This is the fixed foot of a six-axis robot arm. It sits on a plate with four M16 threads on a 335 mm square and two 12 mm dowels 320 mm apart, and carries the output of the first axis's reducer: 182 mm across, eight M12 on a 140 mm circle, its face 91 mm above the foot. Leads of about 40 mm bundled enter at plugs on a plate 320 mm behind the axis, and rise on the axis through a tube with a 68 mm collar. A stop rod lies across, 200 mm behind the axis and 141 mm up, between walls 167 mm apart that take up to 35 kN. The turret's rim turns round the top, from 162 mm up: it is 422 mm across inside, its stop lug reaches in to 182 mm from the axis, and its deck begins 181 mm up. A crash brings 17 kN m of tilting; 400 a year, in oily air.

The piece is a reducer seat, a cable duct, a connector box and a stop housing in one, so I cast it in sand in grey iron. One core forms the way for the leads. Grey iron is stiff and cheap, and weight at the foot does no harm.

The reducer stands on a central post, 210 mm across with a wall of about 15 mm. A duct 72 mm wide and 50 high opens into it from the box. At that opening the 17 kN m give about 59 MPa, which grey iron bears. The same moment pulls two foot bolts with 17 / (2 x 0.355) = 24 kN each.

The foot is 375 mm square and 22 mm thick. One dowel fits a hole and the other a slot, so their spacing need not be exact. The stop's end walls are 23.5 mm thick or more. Outer walls have 1.1 to 1.5° of draft, and the seats are bored after casting.

The drum's eight drains come out 140 mm from the axis, where the plate under the foot would shut them and keep the oil in. So each has a groove 8 mm wide and 3 mm deep in the mounting face, out to the left or right side of the foot. The four drains nearest the front and rear have slanted grooves: straight ones would run over the counterbores of the plate's own screws, which these pass by about 5 mm.

The model, in FreeCAD:

```python
"""Base."""

import math
import FreeCAD as App
import Part
from FreeCAD import Vector

DRAFT = 1.5
STOCK = 3  # machining stock on castings
LEAD_IN = 0.5
CAST_EDGE = 1
MARK_DEPTH = 1  # V-grooves on the two links of an axis stand in line at its zero
THREAD_PITCH = {3: 0.5, 4: 0.7, 5: 0.8, 6: 1, 8: 1.25, 10: 1.5, 12: 1.75, 16: 2, 32: 1.5}
TAP_DRILL = {3: 2.5, 4: 3.3, 5: 4.2, 6: 5, 8: 6.8, 10: 8.5, 12: 10.2, 16: 14, 32: 30.5}
CLEARANCE = {3: 3.4, 4: 4.5, 5: 5.5, 6: 6.6, 8: 9, 10: 11, 12: 13.5, 16: 18}
BASE_W, BASE_T, BASE_BOLTS = 375, 22, 335
FOOT_PIN_D, FOOT_PIN_Y, FOOT_PIN_PLAY = 12, 160, 0.03
DRUM_R, DRUM_H, DRUM_WALL = 181, 170, 10
POST_R, POST_H, POST_ROOM_R, POST_ROOM_H = 105, 95, 90, 66
DUCT_W, DUCT_H, DUCT_Z, RISER_D = 72, 64, 37, 58
BASE_CLAMP_X = -215
DRAIN_D, DRAIN_PCD, VENT_PCD = 7, 280, 96
DRAIN_GROOVE_W, DRAIN_GROOVE_T, DRAIN_GROOVE_X = 8, 3, 65  # the slanted ones leave the foot near this x, clear of the screws in the plate below
BASE_CORNER, BOX_X, BOX_W, BOX_H, BOX_WALL = 22, -320, 200, 135, 10
PLATE_SCREWS = (88, 50)
EARTH_AT = (-252, 28)
STOP_X, STOP_Z, STOP_PAD_X, STOP_PAD_Z = -200, 141, -236, 158  # a slider on a rod lets J1 pass 180 degrees each way before it stops
STOP_ROOM_W, STOP_FLOOR_Z, STOP_PAD_W, STOP_FACE_Y = 52, 116, 224, 107  # the end walls of the room take the blow
STOP_ROD_D = 22
STOP_STUB_D = 16
STOP_PLAY = 0.2
STOP_T = 25
STOP_TRAVEL = 29
STOP_BUFFER_L = 42
HOOD_X1 = -265
HOOD_Y0 = -97
HOOD_Y1 = 43
BOARD_AT = (-299, -63)
BOARD_HOLES = [(-12.5, -23.5), (12.5, 23.5)]
CELL_AT = (-298, 5)
CLIP_REACH = 27
WIRE_HOLE, WIRE_HOLE_D = (-281, -28), 8
J1_SEAT_Z = 152
J1_TUBE_COLLAR = (68, 14)
RING_GROOVE = {2: (1.5, 2.65), 3: (2.5, 4)}  # an O-ring's cord: depth and width of its groove
PORT_RING, PORT_CORD = 9, 2
DOWEL_L, DOWEL_PLAY = {3: 8, 4: 10, 6: 16, 8: 20, 12: 24}, 0.1  # half of a dowel is pressed in

# J1 reducer: its dowel stands on the output's bolt circle, and grease passes through its port
J1_GEAR_OUT_D, J1_GEAR_FRONT = 182, 61
J1_GEAR_OUT_PCD, J1_GEAR_OUT_COUNT = 140, 8
J1_GEAR_DOWEL, J1_GEAR_DOWEL_TURN = 8, 0
J1_GEAR_PORT = (0, -48)


def spot(way, level, u=0, v=0):
    return Vector(*{"X": (level, u, v), "Y": (u, level, v), "Z": (u, v, level)}[way[-1]])


def toward(way):
    return spot(way, -1 if way[0] == "-" else 1)


def sign(way):
    return -1 if way[0] == "-" else 1


def facing(way, level, u=0, v=0):
    """A place on a face: its z points out of the face, and its x along u."""
    x, z = spot(way, 0, 1, 0), toward(way)
    return App.Placement(spot(way, level, u, v), App.Rotation(x, z.cross(x), z, "ZXY"))


def ring(pcd, count, start=None, at=(0, 0)):
    """A bolt circle; it straddles the centre lines unless a start is given."""
    start = 180 / count if start is None else start
    return [(at[0] + pcd / 2 * math.cos(a), at[1] + pcd / 2 * math.sin(a)) for a in (math.radians(start + 360 * k / count) for k in range(count))]


def four(u, v, at=(0, 0)):
    return [(at[0] + a * u, at[1] + b * v) for a, b in ((1, 1), (-1, 1), (-1, -1), (1, -1))]


def around(at, width, height):
    return at[0] - width / 2, at[0] + width / 2, at[1] - height / 2, at[1] + height / 2


def moved(at, points):
    return [(at[0] + u, at[1] + v) for u, v in points]


def corners(points):
    """The circles that round a counter-clockwise polygon of (u, v, radius); hollow corners get a negative radius."""
    circles = []
    for before, (u, v, r), after in zip(points[-1:] + points[:-1], points, points[1:] + points[:1]):
        a, b = (Vector(p[0] - u, p[1] - v, 0).normalize() for p in (before, after))
        centre = Vector(u, v, 0) + (a + b) * (r / max(a.cross(b).Length, 1e-9))
        circles.append((centre.x, centre.y, r if a.cross(b).z < 0 else -r))
    return circles


def oblong(u0, u1, v0, v1, r):
    return [(u1 - r, v0 + r, r), (u1 - r, v1 - r, r), (u0 + r, v1 - r, r), (u0 + r, v0 + r, r)]


def tangents(way, level, circles):
    """Arcs and their tangents, one after the other, counter-clockwise round circles of (u, v, radius)."""
    on = lambda c, a: spot(way, level, c[0] + c[2] * math.cos(a), c[1] + c[2] * math.sin(a))
    pairs = list(zip(circles, circles[1:] + circles[:1]))
    normals = [math.atan2(b[1] - a[1], b[0] - a[0]) - math.acos((a[2] - b[2]) / math.dist(a[:2], b[:2])) for a, b in pairs]
    edges = []
    for (a, b), came, goes in zip(pairs, normals[-1:] + normals[:-1], normals):
        if abs(a[2]) > 1e-6:
            turn = (goes - came) % math.tau if a[2] > 0 else -((came - goes) % math.tau)
            edges.append(Part.Arc(on(a, came), on(a, came + turn / 2), on(a, goes)).toShape())
        edges.append(Part.LineSegment(on(a, goes), on(b, goes)).toShape())
    return edges


def outline(way, level, circles, inset=0):
    """A wire round circles of (u, v, radius)."""
    return Part.Wire(tangents(way, level, [(u, v, r - inset) for u, v, r in circles]))


def prism(way, a, b, circles):
    return Part.Face(outline(way, a, circles)).extrude(spot(way, b - a))


def edges_at(shape, way, level):
    axis = "XYZ".index(way[-1])
    return [e for e in shape.Edges if all(abs(p[axis] - level) < 1e-4 for p in [e.CenterOfMass] + [v.Point for v in e.Vertexes])]


def drafted(way, a, b, circles, edge=0, inset=0, draft=DRAFT):
    """A cast body or pocket that narrows from level a to level b, where its edge is rounded."""
    lean = abs(b - a) * math.tan(math.radians(draft))
    if len(circles) == 1:
        u, v, r = circles[0]
        solid = Part.makeCone(r - inset, r - inset - lean, abs(b - a), spot(way, a, u, v), spot(way, b - a))
        solid.rotate(spot(way, a, u, v), spot(way, 1), 45)  # keeps the seam clear of the openings
    else:
        solid = Part.makeLoft([outline(way, a, circles, inset), outline(way, b, circles, inset + lean)], True, True)
    return solid.makeFillet(edge, edges_at(solid, way, b)) if edge else solid


def lathed(points):
    """A round piece from half its section, in points of (r, z)."""
    points = [Vector(r, 0, z) for r, z in points]
    return Part.Face(Part.makePolygon(points + points[:1])).revolve(Vector(0, 0, 0), Vector(0, 0, 1), 360)


def milled(way, level, area, over=STOCK + 2, cutter=50):
    """A milled face; over is the metal that stands on it."""
    return [prism(way, level, level + sign(way) * over, oblong(*area, cutter / 2))]


def seat(way, level, at, d, depth, fit=False, over=0, lead=LEAD_IN):
    """A round pocket. A fit is bored and has a lead-in; over is the metal that stands above its mouth."""
    r = d / 2
    mouth = [(r, -lead), (r + lead, 0), (r + lead, 0.01), (0, 0.01)] if fit else [(r, over), (0, over)]
    return [lathed([(0, -depth), (r, -depth), *mouth]).transformed(facing(way, level, *at).toMatrix())]


def holes(kind, way, level, points, d, depth, over=0, through=0):
    """kind: "drill", "flat" (a counterbore or spot face), "ream" or "tap" (d is the thread, depth its length)."""
    drill = TAP_DRILL[d] if kind == "tap" else round(d, 1) - 0.2 if kind == "ream" else d
    drilled = through or depth + (3 * THREAD_PITCH[d] if kind == "tap" else 2 if kind == "ream" else 0)
    # Drills over 25 have a flat bottom.
    tip = 0 if kind == "flat" or drill > 25 else drill / 2 / math.tan(math.radians(59))
    r, core = d / 2, drill / 2
    step = [(core, -drilled), (core, -depth)] if core < r else []
    hole = lathed([(0, -drilled - tip), *step, (r, -depth), (r, over), (0, over)])
    return [hole.transformed(facing(way, level, *p).toMatrix()) for p in points]


def grooves(way, level, runs, width, depth):
    """Straight cuts of an end mill, each from one point to another."""
    return [prism(way, level, level - sign(way) * depth, [(*p, width / 2) for p in run]) for run in runs]


def window(way, level, area, r, depth):
    """An opening with round corners, milled through a wall."""
    return [prism(way, level, level - sign(way) * depth, oblong(*area, r))]


def slot(way, level, a, b, width, depth):
    """A slot with round ends about a and b, whose sides are finished to size."""
    return grooves(way, level, [(a, b)], width, depth)


def mark(way, level, a, b):
    """A V-groove from a to b that marks the zero of an axis."""
    start, run, out = spot(way, level, *a), spot(way, level, *b) - spot(way, level, *a), toward(way)
    across = out.cross(Vector(run).normalize()) * (2 * MARK_DEPTH)
    points = [start - out * MARK_DEPTH, start + out * MARK_DEPTH + across, start + out * MARK_DEPTH - across]
    vee = Part.Face(Part.makePolygon(points + points[:1])).extrude(run)
    end = lathed([(0, -MARK_DEPTH), (1.96 * MARK_DEPTH, MARK_DEPTH), (0, MARK_DEPTH)])
    return [vee, *(end.transformed(facing(way, level, *p).toMatrix()) for p in (a, b))]


def edge_break(way, level, circles, size=CAST_EDGE):
    """A chamfer along the outline of a face."""
    vee = [(1, -size - 1), (size + 2.2, 0.2), (-size - 0.2, 0.2)]  # out from the edge, and up from the face
    path = tangents(way, level, circles)
    first = path[0].FirstParameter
    start = path[0].valueAt(first)
    outward = path[0].tangentAt(first).cross(spot(way, 0, 1, 0).cross(spot(way, 0, 0, 1)))
    points = [start + outward * out + toward(way) * up for out, up in vee]
    return [Part.Wire(path).makePipeShell([Part.makePolygon(points + points[:1])], True, False)]


def dowel_hole(way, level, points, d, play=DOWEL_PLAY):
    """It takes half of a dowel: loosely, or pressed if it has no play."""
    return holes("ream", way, level, points, d + play, DOWEL_L[d] / 2 + (2 if play else 0))


def port_seat(way, level, at):
    """An O-ring seals the grease port between a link and its reducer."""
    return holes("flat", way, level, [at], PORT_RING + 2 * PORT_CORD, RING_GROOVE[PORT_CORD][0])


def machine(piece, features):
    """Cuts the features, one after the other, from the piece that is being built."""
    for solids in features.values():
        piece = piece.cut(solids)
    return piece.removeSplitter()


FOOT_BOLTS = four(BASE_BOLTS / 2, BASE_BOLTS / 2)
FOOT_PINS = [(0, -FOOT_PIN_Y), (0, FOOT_PIN_Y)]
J1_OUTPUT_DOWEL = ring(J1_GEAR_OUT_PCD, 1, J1_GEAR_DOWEL_TURN)
J1_OUTPUT_BOLTS = ring(J1_GEAR_OUT_PCD, J1_GEAR_OUT_COUNT)
J1_OUTPUT_Z, J1_PORT = J1_SEAT_Z - J1_GEAR_FRONT, (J1_GEAR_PORT[0], -J1_GEAR_PORT[1])
STOP_END_Y, STOP_AT = STOP_T / 2 + STOP_TRAVEL + STOP_BUFFER_L, (STOP_X, STOP_Z)
STOP_ROOM = around((STOP_X, 0), STOP_ROOM_W, 2 * STOP_END_Y)
BOARD_POSTS = moved(BOARD_AT, BOARD_HOLES)
CLIP_SCREWS = [(CELL_AT[0], CELL_AT[1] + side * CLIP_REACH) for side in (-1, 1)]
(DRAIN_U, DRAIN_V), DRAIN_END = ring(DRAIN_PCD, 8)[0], BASE_W / 2 + DRAIN_GROOVE_W  # the cutter runs out past the foot's side
BASE_HOLES = {  # they also hold the casting on the mill
    "drains of the drum": holes("drill", "+Z", BASE_T, ring(DRAIN_PCD, 8), DRAIN_D, BASE_T + STOCK + 1),
    "vents of the post": holes("drill", "+Z", POST_H + STOCK, ring(VENT_PCD, 8), DRAIN_D, POST_H + STOCK - POST_ROOM_H + 1),
}
BASE_EDGE = [(BASE_W / 2, BASE_W / 2, BASE_CORNER), (-BASE_W / 2, BASE_W / 2, BASE_CORNER), (-BASE_W / 2, STOP_PAD_W / 2, 6),
             (STOP_PAD_X - STOCK, STOP_PAD_W / 2, 7), (STOP_PAD_X - STOCK, BOX_W / 2, 4), (BOX_X, BOX_W / 2, 2)]  # one half
BASE_CUTS = {
    "mounting face": milled("-Z", 0, (BOX_X - 20, BASE_W / 2 + 15, -BASE_W / 2 - 15, BASE_W / 2 + 15)),
    "edge of the foot": edge_break("-Z", 0, corners(BASE_EDGE + [(x, -y, r) for x, y, r in BASE_EDGE[::-1]])),
    "drain grooves": grooves("-Z", 0, [*zip(four(DRAIN_U, DRAIN_V), four(DRAIN_GROOVE_X, DRAIN_END)), *zip(four(DRAIN_V, DRAIN_U), four(DRAIN_V, DRAIN_END))],
                             DRAIN_GROOVE_W, DRAIN_GROOVE_T),  # the plate under the foot would shut the drains
    "foot bolt holes": holes("drill", "-Z", 0, FOOT_BOLTS, CLEARANCE[16], BASE_T + 2),
    "dowel hole": dowel_hole("-Z", 0, FOOT_PINS[:1], FOOT_PIN_D, FOOT_PIN_PLAY),
    "dowel slot": slot("-Z", 0, (0, FOOT_PIN_Y - 2), (0, FOOT_PIN_Y + 2), FOOT_PIN_D + FOOT_PIN_PLAY, DOWEL_L[FOOT_PIN_D] / 2 + 2),
    "J1 plug face": holes("flat", "-Z", POST_ROOM_H, [J1_PORT], 18, 2, over=2),
    "J1 plug thread": holes("tap", "-Z", POST_ROOM_H + 2, [J1_PORT], 10, 12, through=POST_H + STOCK - POST_ROOM_H),
    "J1 screw faces": holes("flat", "-Z", POST_ROOM_H, J1_OUTPUT_BOLTS, 22, 2, over=2),
    "J1 screw holes": holes("drill", "-Z", POST_ROOM_H + 2, J1_OUTPUT_BOLTS, CLEARANCE[12], POST_H - POST_ROOM_H + 2),
    "post top": seat("+Z", POST_H + STOCK, (0, 0), 2 * POST_R + 6, STOCK, over=1),
    "J1 output seat": seat("+Z", POST_H, (0, 0), J1_GEAR_OUT_D, POST_H - J1_OUTPUT_Z, fit=True),
    "cable tube seat": seat("+Z", J1_OUTPUT_Z, (0, 0), *J1_TUBE_COLLAR, fit=True),
    "J1 dowel hole": dowel_hole("+Z", J1_OUTPUT_Z, J1_OUTPUT_DOWEL, J1_GEAR_DOWEL, 0),
    "J1 port seat": port_seat("+Z", J1_OUTPUT_Z, J1_PORT),
    "stop room": window("+Z", DRUM_H, STOP_ROOM, 10, DRUM_H - STOP_FLOOR_Z),
    "J1 zero mark": mark("+Z", STOP_PAD_Z, (STOP_PAD_X - 2, 0), (STOP_ROOM[0] + 2, 0)),
    "foot bolt faces": holes("flat", "+Z", BASE_T, FOOT_BOLTS, 32, 1, over=1),
    "battery shelf": milled("+Z", BOX_H, (BOX_X - 20, HOOD_X1 + 20, -BOX_W / 2 - 20, HOOD_Y1 + 25)),
    "board post threads": holes("tap", "+Z", BOX_H, BOARD_POSTS, 3, 7),
    "clip threads": holes("tap", "+Z", BOX_H, CLIP_SCREWS, 4, 9),
    "battery wire hole": holes("drill", "+Z", BOX_H, [WIRE_HOLE], WIRE_HOLE_D, BOX_WALL + 4),
    "connector face": milled("-X", BOX_X, (-BOX_W / 2 - 15, BOX_W / 2 + 15, -15, BOX_H + 15), STOCK + 3),
    "connector plate threads": holes("tap", "-X", BOX_X, four(*PLATE_SCREWS, (0, BOX_H / 2)), 5, 10),
    "earth face": holes("flat", "-Y", -BOX_W / 2, [EARTH_AT], 18, 2.5, over=1),
    "earth thread": holes("tap", "-Y", -BOX_W / 2 + 2.5, [EARTH_AT], 6, 12),
    "stop rod hole": holes("ream", "-Y", -STOP_PAD_W / 2, [STOP_AT], STOP_ROD_D + STOP_PLAY, STOP_PAD_W / 2 - STOP_END_Y + 1),
    "stop screw face": holes("flat", "+Y", STOP_PAD_W / 2, [STOP_AT], 36, STOP_PAD_W / 2 - STOP_FACE_Y),
    "stop stub hole": holes("ream", "+Y", STOP_FACE_Y, [STOP_AT], STOP_STUB_D + STOP_PLAY, STOP_FACE_Y - STOP_END_Y + 1),
    "clamp screw face": holes("flat", "+Y", STOP_PAD_W / 2, [(BASE_CLAMP_X, DUCT_Z)], 14, 4, over=1),
    "clamp screw hole": holes("drill", "+Y", STOP_PAD_W / 2 - 4, [(BASE_CLAMP_X, DUCT_Z)], CLEARANCE[6], (STOP_PAD_W - BOX_W) / 2 + BOX_WALL),
}


def base_body():
    body = drafted("Z", -STOCK, BASE_T, oblong(-BASE_W / 2, BASE_W / 2, -BASE_W / 2, BASE_W / 2, BASE_CORNER), edge=3)
    body = body.fuse(drafted("Z", BASE_T - 2, DRUM_H, [(0, 0, DRUM_R)], edge=3, draft=1.1))
    body = body.makeFillet(2.5, [e for e in edges_at(body, "Z", BASE_T) if abs(e.Length - math.tau * DRUM_R) < 5])
    body = body.fuse(drafted("Z", -STOCK, BOX_H, oblong(BOX_X - STOCK - 1, -120, -BOX_W / 2, BOX_W / 2, 7), edge=3, draft=1.1))
    body = body.fuse(drafted("Z", BOX_H - 4, BOX_H + 2, oblong(BOX_X + 1, HOOD_X1 + 2, HOOD_Y0 + 1, HOOD_Y1, 5)))  # battery shelf
    body = body.fuse(drafted("Z", -STOCK, STOP_PAD_Z, oblong(STOP_PAD_X - STOCK, -120, -STOP_PAD_W / 2, STOP_PAD_W / 2, 7), edge=2, draft=1.1))  # pad of the J1 stop
    body = body.cut(drafted("Z", DRUM_H + 1, STOP_FLOOR_Z + STOCK, oblong(*STOP_ROOM, 10), edge=3, inset=2))
    body = body.cut(drafted("Z", DRUM_H + 1, BASE_T, [(0, 0, DRUM_R - DRUM_WALL - 2)], edge=8, draft=1.1))
    body = body.fuse(drafted("Z", BASE_T - 2, POST_H + STOCK, [(0, 0, POST_R)], edge=3))  # post of the J1 reducer
    return body.fuse(drafted("Z", BASE_T - 2, DUCT_H + BOX_WALL, oblong(-DRUM_R + 4, -POST_ROOM_R + 10, -DUCT_W / 2 - 11, DUCT_W / 2 + 11, 12), edge=8))


def base_room():
    """The harness comes from the connector box through a duct and rises in the post."""
    room = drafted("Z", -STOCK - 20, POST_ROOM_H, [(0, 0, POST_ROOM_R)], edge=5)
    room = room.fuse(Part.makeCylinder(RISER_D / 2, POST_H + STOCK + 20 - POST_ROOM_H, Vector(0, 0, POST_ROOM_H - 5)))
    room = room.fuse(prism("X", -DRUM_R - 20, -60, oblong(-DUCT_W / 2, DUCT_W / 2, BOX_WALL + 2, DUCT_H - 2, 8)))
    room = room.fuse(prism("X", BOX_X + 16, -DRUM_R - 2, oblong(-BOX_W / 2 + 12, BOX_W / 2 - 12, BOX_WALL, BOX_H - BOX_WALL - 1, 10)))
    room = room.cut(prism("Y", -BOX_W, BOX_W, oblong(STOP_PAD_X, 0, STOP_FLOOR_Z - BOX_WALL, DRUM_H, 10)))  # floor of the J1 stop
    return room.fuse(prism("X", BOX_X - 25, BOX_X + 20, oblong(-78, 78, 20, BOX_H - 20, 10)))


result = machine(base_body().cut(base_room()), BASE_HOLES | BASE_CUTS)
Part.show(result)
```
